A bar near the floor joins the two front posts of a gantry and keeps them at their spacing. Datum: the floor, and the vertical plane through both posts' centres.

- The posts are 101.6 mm square, with 998.4 mm between their inner faces.
- Each inner face has one M6 thread, 248 mm above the floor and 10 mm behind the datum plane.
- A bought corner bracket bolts there. Its other leg faces forward, 10 mm ahead of the plane, with an M6 hole 20 mm from the post and 248 mm up.
- The bar must not stand out past the posts' front faces.
- The posts are weldments and can be a millimetre or two out.
- Somebody will step on it: 750 N at mid-length.
- Indoors, wet floor. Five a year.

The bar has to fit posts that are slightly out of place, so I use 40 x 40 mm slotted profile in anodised 6063-T6. A sliding nut in the slot meets each bracket's screw wherever it falls, and nothing has to be drilled. The only work is two saw cuts. The bar is 994 mm long, which leaves 2.2 mm at each end and suits posts that are each 2 mm out; the brackets bridge the rest. A bar of 998.4 mm would fill the gap with nothing to spare, and wouldn't go in where the posts stand too close.

The bracket's face puts the bar's rear 10 mm ahead of the datum plane. Its front then lies at 50 mm, just inside the posts' 50.8 mm.

A person at mid-length gives 750 x 998 / 4 = 187 N m. The section's modulus is about 5,600 mm³, so the stress is 33 MPa and the sag about 2 mm, which 6063-T6 carries easily. Anodising suits the wet floor without paint.

The bar is strong enough, but the brief's one bracket at each end doesn't hold it. The bar's axis lies 40 mm ahead of those brackets' post screws, which are in line like a hinge's pin. A step of 750 N turns it with 30 N m, and friction under the two M6 screws holds about 2 x 8 kN x 0.15 x 6.5 mm = 16 N m, so the bar would swing down under the foot.

Each end therefore gets a second corner bracket of the same kind, under the bar, with its sliding nut in the lower slot. I ask the posts' designer for a second M6 thread in each inner face to take it, 208 mm above the floor and 30 mm ahead of the datum plane. The bar isn't to be fitted without it. The two screws in each post then lie 57 mm apart. Each end's 375 N acts 20 mm ahead of the point midway between them, and these 7.5 N m put about 133 N across each. With its 188 N of the weight, a screw takes at most 321 N, and friction under its head alone holds 8 kN x 0.15 = 1.2 kN.

The model, in FreeCAD:

```python
"""Low tie.

The origin is on the bar's axis at the left post's face, 248 above the floor and 30 ahead of the plane through the posts' centres.
x runs along the bar and z points up.
"""

import FreeCAD as App
import Part
from FreeCAD import Vector

POST = 101.6
FRONT_PITCH = 1100
END_GAP = 2.2  # at each end, for posts that stand too close
PROFILE = 40


def t_slot_section(size=PROFILE):
    """Outline, corner voids and core hole of the slot 8 profile; the 30 size has slot 6."""
    k = size / PROFILE
    side = [(20, -18.5), (20, -4.1), (15.7, -4.1), (15.7, -10.25), (12, -10.25), (8.5, -6.75)]
    side += [(x, -y) for x, y in reversed(side)]
    void = [(12.5, 12.5), (17.8, 12.5), (17.8, 17.8), (12.5, 17.8)]
    turns = [[[(k * (c * x - s * y), k * (s * x + c * y)) for x, y in shape] for c, s in ((1, 0), (0, 1), (-1, 0), (0, -1))] for shape in (side, void)]
    return sum(turns[0], []), turns[1], 6.8 * k


def t_slot(x0, x1, size=PROFILE):
    rim, voids, core = t_slot_section(size)

    def prism(outline):
        points = [Vector(x0, y, z) for y, z in outline]
        return Part.Face(Part.makePolygon(points + points[:1])).extrude(Vector(x1 - x0, 0, 0))

    holes = [prism(void) for void in voids]
    holes.append(Part.makeCylinder(core / 2, x1 - x0, Vector(x0, 0, 0), Vector(1, 0, 0)))
    return prism(rim).cut(holes)


def make_low_tie():
    return t_slot(END_GAP, FRONT_PITCH - POST - END_GAP)


result = make_low_tie()
Part.show(result)
```
